- Sheet for the stator core of an outer-rotor motor with 28 poles and 24 coils, turning at up to 580 rpm.
- 86,000 a year: 43 sheets per motor make a core about 15 mm long.
- Inside, measured from the axis: the core is bonded on a tube of 26.96 diameter, with a flat at 13.08 that fixes its angle.
- Outside: magnet faces turn at radius 22.3. The gap should be as small as safe running allows, about 0.3.
- Each coil has 35 turns of 0.335 wire, wound through the slot openings over 0.12 of insulation.
- Flux: about 42 µWb through each coil's core.
- Torque: 0.82 N m peak, passed to the tube.
- The sheets must stay together as one core while they are coated and wound.

At 580 rpm and 14 pole pairs the flux alternates at 135 Hz. Electrical steel M270-35A, 0.35 mm thick, keeps the iron loss low, and 43 sheets give 15.05 mm. At 86,000 a year the sheet is stamped in a progressive die. The bore is pierced at an earlier station, because the pack builds up under the last one and a die core for the bore would block its way out. At the last station a pilot enters the bore before the rim is cut, so that they run true to each other.

The rim is 44 mm, which leaves the 0.3 mm gap. The 24 teeth are 1.7 mm wide: 42 µWb over 1.7 × 15.05 mm is 1.64 T. The yoke needs only half that flux and is 1.3 mm wide, which leaves the rest of the depth to copper. Slot mouths of 1.4 mm let the wire in. The 27 mm bore has a flat at 13.1 mm to match the tube.

Six half-sheared pegs, 0.9 mm across and 0.2 mm high, press into the pits of the next sheet with 0.02 mm of interference and lock the core. They stand at tooth roots, where the iron is widest, yet only 0.45 mm from the bore.

CAD program (build123d, mm):

```python
"""Stator lamination. Its pegs are pressed into the pits of the sheet below as it is blanked."""

from math import cos, radians, sin
from build123d import *

TEETH = 24
SHEET_T = 0.35
STACK_D, STACK_BORE, YOKE_D = 44.0, 27.0, 29.6
STACK_FLAT = 13.1  # from the axis
PEGS, PEG_D, PEG_H, PEG_R = 6, 0.9, 0.2, 14.4  # half-sheared at the roots of teeth; they lock the sheets into a pack in the die
PEG_PRESS = 0.02
TOOTH_W, SLOT_MOUTH = 1.7, 1.4
SHOE_ROOT, SHOE_TIP = 0.9, 0.55
SLOT_R = 0.2


def polar(radius, angle):
    return radius * cos(radians(angle)), radius * sin(radians(angle))


TOOTH_ANGLES = [(k + 0.5) * 360 / TEETH for k in range(TEETH)]
PEG_PLACES = [polar(PEG_R, angle) for angle in TOOTH_ANGLES[::TEETH // PEGS]]
UPRIGHT = (Align.CENTER, Align.CENTER, Align.MIN)
FROM_LEFT = (Align.MIN, Align.CENTER)


def slot_points(shrink=0.0):
    """One winding slot, on +x, from the yoke out through its mouth."""
    tooth = Rot(0, 0, 180 / TEETH)
    flank = -TOOTH_W / 2 - shrink
    root, shoe = YOKE_D / 2 + shrink, STACK_D / 2 - SHOE_ROOT - shrink
    side = [(tooth * Pos(x, flank)).position for x in (root, shoe)]
    side += [Vector(x, SLOT_MOUTH / 2 - shrink) for x in (STACK_D / 2 - SHOE_TIP - shrink, STACK_D / 2 + 0.5)]
    return [(p.X, p.Y) for p in side] + [(p.X, -p.Y) for p in reversed(side)]


def tooth_outline(shrink=0.0):
    """The stack's disc with its slots."""
    with BuildSketch() as slot:
        Polygon(*reversed(slot_points(shrink)), align=None)
        if not shrink:
            fillet(slot.vertices().sort_by(Axis.X)[:4], SLOT_R)
    with BuildSketch() as disc:
        Circle(STACK_D / 2)
        with PolarLocations(0, TEETH):
            add(slot.sketch, mode=Mode.SUBTRACT)
    return disc.sketch


def stack_bore_outline():
    with BuildSketch() as bore:
        Circle(STACK_BORE / 2)
        with Locations((-STACK_FLAT, 0)):
            Rectangle(STACK_D, STACK_D, align=FROM_LEFT, mode=Mode.INTERSECT)
    return bore.sketch


# the first sheet of a pack has holes in place of pegs, which parts it from the pack before; it is drawn like the rest
with BuildPart() as sheet:
    extrude(tooth_outline() - stack_bore_outline(), SHEET_T, dir=(0, 0, 1))
    with Locations(*[(x, y, -PEG_H) for x, y in PEG_PLACES]):
        Cylinder((PEG_D + PEG_PRESS) / 2, PEG_H, align=UPRIGHT)
        with Locations((0, 0, SHEET_T)):
            Cylinder(PEG_D / 2, PEG_H, align=UPRIGHT, mode=Mode.SUBTRACT)

result = sheet.part
```
